The lead of an RC car servo leaves through a notch in the end wall, low in the case, where mud, water, fuel and oil collect. This piece closes the notch round the lead. Datum: x = 0 at the outside of the wall, positive inward; z = 0 where the bottom cover closes the notch from below.
- Wall 1.8 mm thick; notch 2.8 mm high, 7.6 mm wide at the top, its sides spreading 3° downward.
- Lead: three 1.6 mm wires side by side, joined by webs, centred at z 1.4.
- The bottom cover's ring seal runs past inside, from z -1.5 to 0. It needs a continuous face at x 0.96 across the notch, backed by plastic at x 0.16.
- A tug on the lead must not reach the solder joints, and the lead must not kink at the wall.
- -10 to 60 °C.
- 20,000 a year.

Fuel and oil rule out EPDM and natural rubber, so it is nitrile, compression moulded with a side core for the lead's slot.

The plug is a trapezium with the notch's own 3° sides, about 0.4 mm oversize in width and height, so closing the case squeezes it on every side. The wire holes are 1.4 mm for 1.6 mm wires, tight before any bonding.

A 1 mm flange stands on each side of the wall. The inner one reaches up to 1 mm past the notch at the top and sides. With the lead bonded in, a tug ends there, on the wall.

Outside, a 3 mm nose supports the lead where it would kink.

The foot, 0.8 mm thick, hangs 1.5 mm below the plug with its inner face at x 0.96. It carries the wall's sealing face across the notch, so the cover's ring meets no gap.

The model, in FreeCAD:

```python
"""Grommet. Lies in the notch, z = 0 on the cover's lip and x = 0 at the outside of the end wall. It is bonded to the lead, whose pull its inner flange takes to the wall."""

import math
import FreeCAD as App
import Part
from FreeCAD import Vector

MIDDLE_L = 65.6  # outside length of the case at SEAM_Z; its end walls spread by DRAFT down toward the notch
DRAFT, SHUT_OFF = 0.5, 3
SEAM_Z = 36
WALL = 1.8
COVER_SEAL_Z = 3.4
COVER_Z = 4.9
REBATE = (64.2, 28.2)
WIRE_D = 1.6  # 22 AWG, three side by side
NOTCH_W, NOTCH_H, GROMMET_LIP, GROMMET_NOSE, GROMMET_SQUEEZE, GROMMET_FOOT = 7.6, 2.8, 1, 3, 0.4, 0.8
LEAD_WEB, LEAD_GRIP = 0.6, 0.2  # the grommet is tight on the wires
LEAD_Z = COVER_Z + NOTCH_H / 2
GROMMET_X = -MIDDLE_L / 2 - (SEAM_Z - LEAD_Z) * math.tan(math.radians(DRAFT))


def lean(height, angle=DRAFT):
    return height * math.tan(math.radians(angle))


def lead_section(x):
    """Three wires and the webs between them, as they lie in the grommet."""
    r, h = (WIRE_D - LEAD_GRIP) / 2, LEAD_WEB / 2
    reach = math.sqrt(r**2 - h**2)  # from a wire's centre to where the web meets it
    inner, outer = reach, WIRE_D - reach

    def at(y, z):
        return Vector(x, y, NOTCH_H / 2 + z)

    return Part.Face(Part.Wire([
        Part.Arc(at(outer, h), at(WIRE_D + r, 0), at(outer, -h)).toShape(),
        Part.LineSegment(at(outer, -h), at(inner, -h)).toShape(),
        Part.Arc(at(inner, -h), at(0, -r), at(-inner, -h)).toShape(),
        Part.LineSegment(at(-inner, -h), at(-outer, -h)).toShape(),
        Part.Arc(at(-outer, -h), at(-WIRE_D - r, 0), at(-outer, h)).toShape(),
        Part.LineSegment(at(-outer, h), at(-inner, h)).toShape(),
        Part.Arc(at(-inner, h), at(0, r), at(inner, h)).toShape(),
        Part.LineSegment(at(inner, h), at(outer, h)).toShape(),
    ]))


height, seal_x = NOTCH_H + GROMMET_SQUEEZE, -REBATE[0] / 2 - GROMMET_X
width = NOTCH_W + 2 * lean(height, SHUT_OFF) + GROMMET_SQUEEZE
top_width = width - 2 * lean(height, SHUT_OFF)
plug = Part.Face(Part.makePolygon([
    Vector(0, -width / 2, 0),
    Vector(0, width / 2, 0),
    Vector(0, top_width / 2, height),
    Vector(0, -top_width / 2, height),
    Vector(0, -width / 2, 0),
])).extrude(Vector(WALL, 0, 0))

# the foot carries the wall on across the notch for the cover's seal to bear on
foot_h = COVER_Z - COVER_SEAL_Z
foot = Part.makeBox(GROMMET_FOOT, width, foot_h, Vector(seal_x - GROMMET_FOOT, -width / 2, -foot_h))

# a flange on each side of the wall, the outer one no higher than the nose that guards the lead
flange_w = NOTCH_W + 2 * GROMMET_LIP
flanges = [
    Part.makeBox(GROMMET_LIP, flange_w, top, Vector(x, -flange_w / 2, 0))
    for x, top in ((-GROMMET_LIP, NOTCH_H), (WALL, NOTCH_H + GROMMET_LIP))
]

nose_w = NOTCH_W - GROMMET_LIP
nose = Part.makeBox(GROMMET_NOSE, nose_w, NOTCH_H, Vector(-GROMMET_NOSE, -nose_w / 2, 0))
nose = nose.makeFillet(GROMMET_LIP, [
    e for e in nose.Edges
    if e.BoundBox.XLength > GROMMET_NOSE / 2 and e.CenterOfMass.z > NOTCH_H / 2
])

grommet = plug.multiFuse([foot, *flanges, nose]).removeSplitter()
lead = lead_section(-2 * GROMMET_NOSE).extrude(Vector(4 * GROMMET_NOSE, 0, 0))
grommet = grommet.cut(lead).removeSplitter()

result = grommet
Part.show(result)
```
